The crate under a cargo drone hangs from a beam, and this piece only keeps it from swinging: it gives the crew lashing points on a front leg, high and low, for cords up to 6 mm. The leg is a round tube of 22 mm, free between 62 and 505 mm from the skid's centre line, measured along the leg. Sideways pulls reach about 50 N; there is one piece on each of two legs, so 100 a year, wet, muddy and in sunlight.

A hard bracket would scratch the crate and could bend the thin leg when it snags. Webbing gives way and costs little, so I use a flat length, 38 mm wide and 2 mm thick. The laser cuts the outline and holes and seals the edges in the same pass, so nothing needs sewing.

The strap runs from 66 to 418 mm along the leg, inside the free length. Its two eyes, at 90 and 398 mm, are 8 mm wide and 18 mm long. They pass a 6 mm cord easily and leave 30 mm of webbing beside them for a 50 N pull.

Three narrow slots, at 110, 276 and 378 mm, take cable ties round the tube. They lie 10 mm in from the strap's edge, so one side is held against the leg while the eyes stand clear of it. Each eye has a tie 20 mm away. With the lowest slot at 146 mm, the low eye's nearest tie would be 56 mm away, and a sideways pull would fold the limp end up and draw the eye off the leg. A worn strap is replaced by cutting three ties.

The model, in CadQuery:

```python
"""Cargo strap."""

import cadquery as cq

LEG_D = 22
STRAP_W, STRAP_T, STRAP_OFFSET, STRAP_ENDS = 38, 2, 20, (66, 418)
STRAP_EYES, STRAP_EYE = (90, 398), (18, 8)                      # the straps only steady the load, which hangs on the beam
TIES = (110, 276, 378)                                          # the first and last lie 20 mm from their eyes
TIE_W = 4.8

result = (
    cq.Workplane("XY")
    .moveTo(STRAP_OFFSET, sum(STRAP_ENDS) / 2)
    .rect(STRAP_W, STRAP_ENDS[1] - STRAP_ENDS[0])
    .extrude(STRAP_T)
    .edges("|Z")
    .fillet(10)
    .pushPoints([(LEG_D / 2 + 1.5, z) for z in TIES])
    .slot2D(TIE_W + 4, 3, 90)
    .cutBlind(STRAP_T)
    .pushPoints([(STRAP_OFFSET, z) for z in STRAP_EYES])
    .slot2D(*STRAP_EYE, 90)
    .cutBlind(STRAP_T)
)
```
